This is the right-hand side frame of a small tracked chassis. It joins the deck, a gear motor and two wheels. Take x forward from the deck's middle, z up from the floor, and depth from the frame's inner face.

- Deck: underside at z 57.1, edge flush with the inner face; M3 screws at x ±42.5, 5 mm inboard, nuts below.
- Motor, against the inner face: 33 mm body centred at x -63.5, z 36.1; 8 mm bush at x -63.5, z 28.1; three M3 threads on a 13 mm radius round the body's centre, one straight up.
- Wheels: M4 axles with 16 mm washers at z 29.4, x -2 and x 59.3. The front one must shift 4.5 mm in all, to tension the track.

The track runs 5.5 mm outboard of the inner face. Keep 15 mm off the floor. One wheel may take 27 N, 27.5 mm outboard, with 16 N sideways at the floor in a skid. Yearly need: 3,000.

One piece of 1.9 mm aluminium 5052-H32 does it: an upright web, with two tabs bent inward under the deck. It is laser cut, bent, drilled and tumbled.

The web runs from z 19.5 to 54.5, so its lower edge just covers the motor and leaves more than the 15 mm asked. The tabs are 22 mm wide and reach 10.6 mm inboard, with room for the deck's nuts. The inside bend radius equals the sheet, and a 1.6 mm relief beside each tab keeps the bend from tearing.

The rear axle has a 4.5 mm hole, the front one a slot with 4.5 mm of travel. In a skid, a wheel's load bends the sheet at the tabs: 27 N × 29 mm + 16 N × 56 mm = 1.7 N m. If one tab's 22 mm took it all, that is about 130 MPa, against a yield of about 190. The bush passes an 8.5 mm hole, so the screws locate the motor.

CAD program (FreeCAD, mm):

```python
"""Right side plate. The inner face lies on y = 0; the tabs point to +Y."""

import math
import FreeCAD as App
import Part
from FreeCAD import Vector

SHEET = 1.9
DECK_L = 95
DECK_W = 140
DECK_TOP = 59
DECK_SCREW_X, DECK_SCREW_Y = 42.5, 65
M3_CLEAR = 3.4
M4_CLEAR = 4.5
PLATE_IN = DECK_W / 2
PLATE_REAR, PLATE_FRONT, PLATE_BOTTOM, PLATE_TOP, PLATE_CORNER = -83, 68, 19.5, 54.5, 2.5
TAB_W, TAB_L, TAB_CORNER = 22, 12.5, 2
TAB_X = (-46.5, (DECK_L - TAB_W) / 2)
TAB_TOP = DECK_TOP - SHEET
BEND_R = SHEET
BEND_START = TAB_TOP - SHEET - BEND_R
RELIEF_W = 1.6  # a relief beside each tab keeps the bend from tearing
IDLER_SLOT = 4.5  # the idler's travel sets the slack, and takes up more than one link
PITCH = 7.8
KNUCKLE_R = 1.7
BAR_TOP = 3.2
WHEEL_R = 24.4
TRACK_PLAY = 0.1  # the track runs slack on its wheels and clears their gate marks
ROLL_R = WHEEL_R + TRACK_PLAY + KNUCKLE_R
AXLE_Z = ROLL_R + BAR_TOP
SPROCKET_X, ROAD_X, IDLER_X = -63.5, -2, 59.3
TEETH = 20
PITCH_R = PITCH / 2 / math.sin(math.pi / TEETH)
SPROCKET_Z = PITCH_R + BAR_TOP  # sprocket and wheels all bear on the lower run
MOTOR_OFFSET = 8
MOTOR_SCREW_R = 13
MOTOR_SCREW_ANGLES = (90, 210, 330)
BUSH_HOLE = 8.5


def polar(r, angle):
    return r * math.cos(math.radians(angle)), r * math.sin(math.radians(angle))


MOTOR_SCREWS = [(x, MOTOR_OFFSET + y) for x, y in (polar(MOTOR_SCREW_R, a) for a in MOTOR_SCREW_ANGLES)]


def web_hole(x, z, diameter):
    return Part.makeCylinder(diameter / 2, SHEET, Vector(x, 0, z), Vector(0, -1, 0))


def web_slot(start, end, width):
    """A slot through the web, between the centres of its round ends."""
    along = (end - start).normalize() * (width / 2)
    side = along.cross(Vector(0, 1, 0))
    edges = [
        Part.LineSegment(start + side, end + side),
        Part.Arc(end + side, end + along, end - side),
        Part.LineSegment(end - side, start - side),
        Part.Arc(start - side, start - along, start + side),
    ]
    return Part.Face(Part.Wire([e.toShape() for e in edges])).extrude(Vector(0, -SHEET, 0))


def make_web():
    """The side plate's upright part, up to where its tabs begin to bend."""
    web = Part.makeBox(PLATE_FRONT - PLATE_REAR, SHEET, PLATE_TOP - PLATE_BOTTOM, Vector(PLATE_REAR, -SHEET, PLATE_BOTTOM))
    web = web.makeFillet(PLATE_CORNER, [e for e in web.Edges if abs(e.Length - SHEET) < 1e-6])
    cuts = []
    for x in TAB_X:
        cuts.append(Part.makeBox(TAB_W, SHEET, TAB_L, Vector(x - TAB_W / 2, -SHEET, BEND_START)))
        for side in (-1, 1):
            middle = Vector(x + side * (TAB_W + RELIEF_W) / 2, 0, BEND_START + SHEET)
            reach = Vector(0, 0, (3.2 * SHEET - RELIEF_W) / 2)
            cuts.append(web_slot(middle - reach, middle + reach, RELIEF_W))
    cuts.append(web_hole(ROAD_X, AXLE_Z, M4_CLEAR))
    cuts.append(web_slot(Vector(IDLER_X - IDLER_SLOT / 2, 0, AXLE_Z), Vector(IDLER_X + IDLER_SLOT / 2, 0, AXLE_Z), M4_CLEAR))
    cuts.append(web_hole(SPROCKET_X, SPROCKET_Z, BUSH_HOLE))
    for x, z in MOTOR_SCREWS:
        cuts.append(web_hole(SPROCKET_X + x, SPROCKET_Z + z, M3_CLEAR))
    return web.cut(cuts)


def make_tab(x):
    """A tab with its bend, centred on x."""
    def point(y, z):
        return Vector(x - TAB_W / 2, y, z)

    def bend_middle(r):
        y, z = polar(r, 135)
        return point(BEND_R + y, BEND_START + z)

    end = TAB_L - SHEET
    edges = [
        Part.Arc(point(-SHEET, BEND_START), bend_middle(BEND_R + SHEET), point(BEND_R, TAB_TOP)),
        Part.LineSegment(point(BEND_R, TAB_TOP), point(end, TAB_TOP)),
        Part.LineSegment(point(end, TAB_TOP), point(end, TAB_TOP - SHEET)),
        Part.LineSegment(point(end, TAB_TOP - SHEET), point(BEND_R, TAB_TOP - SHEET)),
        Part.Arc(point(BEND_R, TAB_TOP - SHEET), bend_middle(BEND_R), point(0, BEND_START)),
        Part.LineSegment(point(0, BEND_START), point(-SHEET, BEND_START)),
    ]
    tab = Part.Face(Part.Wire([e.toShape() for e in edges])).extrude(Vector(TAB_W, 0, 0))
    corners = [e for e in tab.Edges if e.CenterOfMass.y > end - 0.01 and e.Length < TAB_W / 2]
    return tab.makeFillet(TAB_CORNER, corners)


plate = make_web().multiFuse([make_tab(x) for x in TAB_X]).removeSplitter()
plate = plate.cut([
    Part.makeCylinder(M3_CLEAR / 2, SHEET, Vector(side * DECK_SCREW_X, PLATE_IN - DECK_SCREW_Y, TAB_TOP - SHEET))
    for side in (-1, 1)
])

result = plate
Part.show(result)
```
